Small ornamental windows on a carriage's plywood sides need a pane that looks like dark glass and hides the steelwork behind. The opening is a four-lobed cross: two slots with round ends, each 324 mm long and 120 mm wide, crossing at right angles. Round it runs a rebate, 7 mm wide and 6 mm deep, with 6 mm radii at the four inner corners. In the same rebate a 2 mm metal lattice lies on the pane, and a frame closes over both. All are bedded in elastic sealant. Sun heats the dark pane by perhaps 50 degrees, and visitors press on it. Each carriage has four, so we need 12 a year.

Dark acrylic, 3 mm thick, gives the look without paint and doesn't splinter like glass. With the 2 mm lattice it makes 5 mm, which leaves 1 mm of the rebate for sealant.

The outline is the opening grown by 5 mm, so each slot is 334 x 130 mm. That laps 5 mm onto the wood all round and leaves 2 mm free to the rebate's wall. Acrylic grows about 0.07 mm per metre and degree, so 334 mm grows 1.2 mm in 50 degrees, or 0.6 mm at each end, and the pane never jams.

It is laser-cut, which follows the lobes without a template. The four inner corners keep a 6 mm radius, because a sharp notch is where acrylic starts to crack. There are no holes, for the same reason.

The part in OpenSCAD (millimetres):

```openscad
// Lobed pane.

$fn = 192;

CUTTER_R = 6; // inside corners, the same as in the rebate
LOBE_SPAN = 324;
LOBE_W = 120;
PANE_LAP = 5;
DARK_PANE_T = 3;

span = LOBE_SPAN + 2 * PANE_LAP;
width = LOBE_W + 2 * PANE_LAP;

module slot(length, d) {
    hull()
        for (x = [-1, 1] * (length - d) / 2)
            translate([x, 0])
                circle(d = d);
}

module pane() {
    linear_extrude(DARK_PANE_T)
        // the four inside corners where the lobes cross
        offset(r = -CUTTER_R)
            offset(delta = CUTTER_R) {
                slot(span, width);
                rotate(90) slot(span, width);
            }
}

pane();
```
